- Upright of a welded two-level rack on a small carrier vehicle. Two posts on one side hold the upper tray out over the lower one.
- Datum: the vehicle's roof.
- Foot: a horizontal tube, 20 square, lies on the roof and ends in a corner with the post.
- Lower arm: 20 square, top at 95, meets the post's inner face.
- Upper arm: 20 square, top at 377, meets the same face and has no other support.
- Load on each post from above: 90 N, at 212 from the post's axis.
- The post may rise at most 10 over the upper arm, and must stay within the foot's outer end.
- Bins and hands rub against it daily. The upper tray's far edge should sag no more than 3.
- 400 a year.

The upper arm hangs on the post alone, so the post works in bending: 90 N x 0.212 m = 19 Nm all the way down to the lower arm. Square tube of 20 mm with a 2 mm wall has a section modulus of about 726 mm³, which gives 26 MPa. Sag matters more. Over the free 282 mm the post leans by 0.0038 rad, about 1.6 mm at the tray's far edge, 412 mm from the post's axis, and the arm adds about 0.6.

I take 304 stainless and polish it after welding, since rubbing bins would wear paint through. Sawn stock needs no tooling.

The lower end is mitred at 45 degrees to meet the foot, which closes both tubes and gives a full weld round the corner. The upper end is cut square at 377, level with the arm, and leaves a plain opening for a plug. The flat inner face lets both arms butt on with square ends.

The part in build123d (millimetres):

```python
"""Rack post, lying along x about its middle: the roof is at x = -188.5, up is +x, and the inner face looks to +z.

ROOF and TRAY_Z are heights over the floor.
"""

from build123d import *

ROOF = 340
TUBE = 20
TUBE_WALL = 2
TUBE_R = 3
TRAY_Z = (435, 717)
POST_HEIGHT = TRAY_Z[1] - ROOF
length = POST_HEIGHT
mitres = (1, 0)

with BuildPart() as bar:
    with BuildSketch(Plane.YZ):
        RectangleRounded(TUBE, TUBE, TUBE_R)
        RectangleRounded(TUBE - 2 * TUBE_WALL, TUBE - 2 * TUBE_WALL, TUBE_R - TUBE_WALL, mode=Mode.SUBTRACT)
    extrude(amount=length / 2, both=True)
    for end, mitre in zip((-1, 1), mitres):
        if mitre:
            split(bisect_by=Plane((end * (length - TUBE) / 2, 0, 0), z_dir=(end, 0, 1)), keep=Keep.BOTTOM)

result = bar.part
```
